This part carries a small servo motor on its machine and holds the front bearing. Datum: mounting face and shaft axis; x across, y up.

- Machine side: 40 mm square, pilot 30 h7 standing 2.5 mm forward, two M4 screws on a 46 mm circle at 135° and 315°, with 7 mm heads reached from behind.
- Bearing 8 × 19 × 6 mm, inner ring 11.5 mm across, front face 1.3 mm ahead of the datum. A wire snap ring on the shaft, 8.8 mm across, lies against the front of the inner ring. A 0.8 mm spring plate, 29 mm across, clamps its outer ring with four M2.5 screws, heads 4.5 × 0.6 mm, on a 23 mm circle, at 45°, 135°, 225° and 315°.
- Frame behind: joint at 6.8 mm, bore 36 mm with a lead-in 0.7 mm deep at 20°, sealed by an O-ring of 34.7 × 0.7 mm.
- Two M3 tie screws at (17, 13.5) and (−17, −13.5); heads 5.5 × 3 mm on washers 6.2 × 0.8 mm, below the mounting face.
- Potted winding, up to 33.4 mm across, reaches to 6 mm behind the datum at its rim; its front is a cone, 7.2 mm behind the datum at 21.8 mm across.
- Bearing load 117 N radial, 54 N axial either way.
- 60,000 a year.

Pockets, ribs and flutes at this volume point to die-cast A380; pilot, bearing seat and spigot are then turned.

The bearing seat is 5.8 mm deep, so the 6 mm bearing stands 0.2 mm proud and the plate springs on it. A relief 15 mm across and 0.3 mm deep keeps the turning inner ring off the floor. Four cored pockets leave a 2 mm wall round the seat and a rib at each clamp screw. The clamp screws' holes run through to the pilot's front face, so thread locker must seal them.

The plate is 5 mm thick. Behind it the neck is fluted with a 6 mm radius, which clears the M4 heads. Tie-screw pockets are 4.2 mm deep; washer and head take 3.8 mm, so they end 0.4 mm below the face. The pockets open sideways.

A 35.97 mm spigot enters the frame. Its 34.95 mm groove leaves the 0.7 mm cord 0.525 mm of room, a squeeze of 25 %.

The model, in build123d:

```python
"""Front flange. Z = 0 is the mounting face and +Z points to the shaft end; X_CLAMP and X_PLATE_SEAT are stations along Z."""

from functools import cache
from math import cos, radians, sin, tan
from build123d import *

SIDE = 40
HALF = SIDE / 2
PILOT_D, PILOT_H = 30, 2.5
MOUNT_PCD, MOUNT_D, MOUNT_ANGLE = 46, 4.3, 135
PLATE_T, EDGE_BREAK = 5, 0.3
FLANGE_L = 6.8
CORNER_R, EAR_R, EDGE_R = 2.5, 3, 1.2
FRONT_LEDGE, FRONT_FLUTE_R = 11.7, 6  # flutes behind the mounting holes, in flange and frame
FLANGE_DRAFT = 1
CORE_DRAFT = 3
LEAD_IN = 0.3
CAST_R = 0.8
TIE_X, TIE_Y, TIE_HOLE_D = 17, 13.5, 3.4
TIE_POINTS = [(TIE_X, TIE_Y), (-TIE_X, -TIE_Y)]
TIE_POCKET_W, TIE_POCKET_DEPTH = 7, 4.2
FRAME_BORE = 36
SPIGOT_D, SPIGOT_BORE, SPIGOT_L = FRAME_BORE - 0.03, 33.6, 2.3
GROOVE_D, GROOVE_W, GROOVE_AT = 34.95, 0.9, 0.5  # off the joint face, so that the ring seals beyond the lead-in of the frame's bore
FRONT_BEARING = (8, 19, 6, 11.5)
X_CLAMP, CLAMP_GRIP = -4.7, 0.2  # even a bearing 0.12 under its width stands proud of its seat, so that the clamp plate springs on it
X_PLATE_SEAT = X_CLAMP + CLAMP_GRIP
SHAFT_HOLE_D, RELIEF_D, RELIEF_DEPTH = 10, 15, 0.3
NOTCH_D, NOTCH_PCD = 2.5, 10.4  # two notches in the shaft hole let the press bear on the inner ring
CLAMP_PCD = 23
CLAMP_ANGLES = (45, 135, 225, 315)
CLAMP_SCREW_D = 2.5
POCKET_R, POCKET_FLOOR, POCKET_RIB = (11.5, 15.4), 1.8, 2.6  # cored between the flange's ribs
BOTTOM = (Align.CENTER, Align.CENTER, Align.MIN)


def polar(r, angle):
    return r * cos(radians(angle)), r * sin(radians(angle))


def lean(depth, draft):
    """How far a drafted wall moves over a depth."""
    return depth * tan(radians(draft))


def level(z):
    return Plane.XY.offset(z)


def rounded(corners):
    """A polygon through corners (x, y, radius)."""
    with BuildSketch() as sketch:
        Polygon(*[c[:2] for c in corners], align=None)
        for x, y, r in corners:
            if r:
                fillet(sketch.vertices().sort_by_distance((x, y, 0))[0], r)
    return sketch.sketch


def opposite(corners):
    return [(-x, -y, r) for x, y, r in corners]


def housing_corners(inset=0.0, ledge=FRONT_LEDGE, flute_r=FRONT_FLUTE_R, seat_r=CORNER_R, edge_r=EDGE_R, top=HALF):
    """The square section with its two flutes, drawn in by inset."""
    half, ledge, top = HALF - inset, ledge - inset, top - inset
    upper = [(half, top, seat_r - inset), (-ledge, top, edge_r - inset), (-ledge, ledge, flute_r + inset), (-half, ledge, edge_r - inset)]
    lower = [(-half, -half, CORNER_R - inset), (ledge, -half, edge_r - inset), (ledge, -ledge, flute_r + inset), (half, -ledge, edge_r - inset)]
    return upper + lower


def ring(outer_r, inner_r, arc=360):
    """An annulus, or the part of it that lies about +X."""
    with BuildSketch() as sketch:
        Circle(outer_r)
        Circle(inner_r, mode=Mode.SUBTRACT)
        if arc < 360:
            Polygon((0, 0), polar(2 * outer_r, -arc / 2), polar(2 * outer_r, arc / 2), align=None, mode=Mode.INTERSECT)
    return sketch.sketch


def half_section(points):
    """A profile (radius, z) to revolve about Z; a third number rounds that corner."""
    with BuildSketch(Plane.XZ) as sketch:
        with BuildLine():
            Polyline(*[p[:2] for p in points], close=True)
        make_face()
        for r, z, radius in [p for p in points if len(p) == 3]:
            fillet(sketch.vertices().sort_by_distance((r, z, 0))[0], radius)
    return sketch.sketch


def side_pockets(width, inner_x):
    """Two round-ended pockets for screw heads, open to the sides."""
    with BuildSketch() as sketch:
        with PolarLocations(0, 2):
            with Locations((inner_x + SIDE / 4, TIE_Y)):
                SlotOverall(SIDE / 2, width)
    return sketch.sketch


def spigot_profile(face, way):
    """A spigot with its O-ring groove and lead-in; it stands on z = face and points along way."""
    r, groove = SPIGOT_D / 2, GROOVE_D / 2
    points = [(SPIGOT_BORE / 2, 0), (r, 0), (r, GROOVE_AT), (groove, GROOVE_AT), (groove, GROOVE_AT + GROOVE_W), (r, GROOVE_AT + GROOVE_W),
              (r, SPIGOT_L - LEAD_IN), (r - LEAD_IN, SPIGOT_L), (SPIGOT_BORE / 2, SPIGOT_L)]
    return [(x, face + way * z) for x, z in points]


def plate_outline():
    side = [(HALF, HALF, CORNER_R), (-HALF, HALF, EAR_R)]
    return rounded(side + opposite(side))


@cache
def flange_outside():
    """Plate and fluted neck of the front flange."""
    with BuildPart() as body:
        extrude(plate_outline(), amount=-PLATE_T, taper=FLANGE_DRAFT)
        fillet(body.edges().group_by(Axis.Z)[0], 0.5)
        extrude(rounded(housing_corners()), amount=-FLANGE_L, taper=FLANGE_DRAFT)
    return body.part


def flange_pocket(z):
    """One of four pockets that leave the bearing boss and a rib for each clamp screw."""
    inset = lean(z - X_CLAMP, CORE_DRAFT)
    with BuildSketch(level(z)) as sketch:
        add(ring(POCKET_R[1] - inset, POCKET_R[0] + inset, 90))
        with PolarLocations(CLAMP_PCD / 2, len(CLAMP_ANGLES), CLAMP_ANGLES[0]):
            Rectangle(CLAMP_PCD / 2, 2 * (POCKET_RIB + inset), mode=Mode.SUBTRACT)
        fillet(sketch.vertices(), 1.4 - inset)
    return sketch.sketch


def flange_pockets(mouth=X_CLAMP):
    with BuildPart() as pocket:
        loft([flange_pocket(mouth), flange_pocket(-POCKET_FLOOR)], ruled=True)
        fillet(pocket.edges().group_by(Axis.Z)[-1], CAST_R)
    with BuildPart() as pockets:
        with PolarLocations(0, 4):
            add(pocket.part)
    return pockets.part


def tie_pockets(mouth=0):
    with BuildPart() as pockets:
        outline = side_pockets(TIE_POCKET_W + 0.2 + 2 * lean(mouth, CORE_DRAFT), TIE_X - TIE_POCKET_W / 2 - lean(mouth, CORE_DRAFT))
        extrude(level(mouth) * outline, amount=-TIE_POCKET_DEPTH - mouth, taper=CORE_DRAFT)
    return pockets.part


def flange_bore():
    """Shaft hole, relief for the inner ring, bearing seat and the room for the winding's end."""
    seat_r, floor = FRONT_BEARING[1] / 2, X_CLAMP + FRONT_BEARING[2]
    return [(SHAFT_HOLE_D / 2, PILOT_H), (SHAFT_HOLE_D / 2, floor + RELIEF_DEPTH), (RELIEF_D / 2, floor + RELIEF_DEPTH), (RELIEF_D / 2, floor),
            (seat_r, floor), (seat_r, X_PLATE_SEAT + LEAD_IN), (seat_r + LEAD_IN, X_PLATE_SEAT), (SPIGOT_BORE / 2, X_PLATE_SEAT), (SPIGOT_BORE / 2, -FLANGE_L - SPIGOT_L)]


with BuildPart() as flange:
    add(flange_outside())
    Cylinder(PILOT_D / 2, PILOT_H, align=BOTTOM)
    chamfer(flange.edges().sort_by(Axis.Z)[-1], LEAD_IN)
    revolve(half_section(spigot_profile(-FLANGE_L, -1)), Axis.Z)
    revolve(half_section([(0, PILOT_H), *flange_bore(), (0, -FLANGE_L - SPIGOT_L)]), Axis.Z, mode=Mode.SUBTRACT)
    add(flange_pockets(), mode=Mode.SUBTRACT)
    add(tie_pockets(), mode=Mode.SUBTRACT)
    with Locations(*TIE_POINTS):
        Hole(TIE_HOLE_D / 2)
    with PolarLocations(MOUNT_PCD / 2, 2, MOUNT_ANGLE):
        Hole(MOUNT_D / 2)
    with PolarLocations(CLAMP_PCD / 2, len(CLAMP_ANGLES), CLAMP_ANGLES[0]):
        Hole(CLAMP_SCREW_D / 2)
    with Locations(level(PILOT_H)):
        with PolarLocations(NOTCH_PCD / 2, 2, MOUNT_ANGLE):
            Hole(NOTCH_D / 2)
    mounting_face = flange.faces().filter_by(Plane.XY).sort_by_distance((HALF, 0, 0))[0]
    chamfer([edge for edge in mounting_face.edges() if edge.distance_to((0, 0, 0)) > PILOT_D / 2 + EDGE_BREAK], EDGE_BREAK)

result = flange.part
```
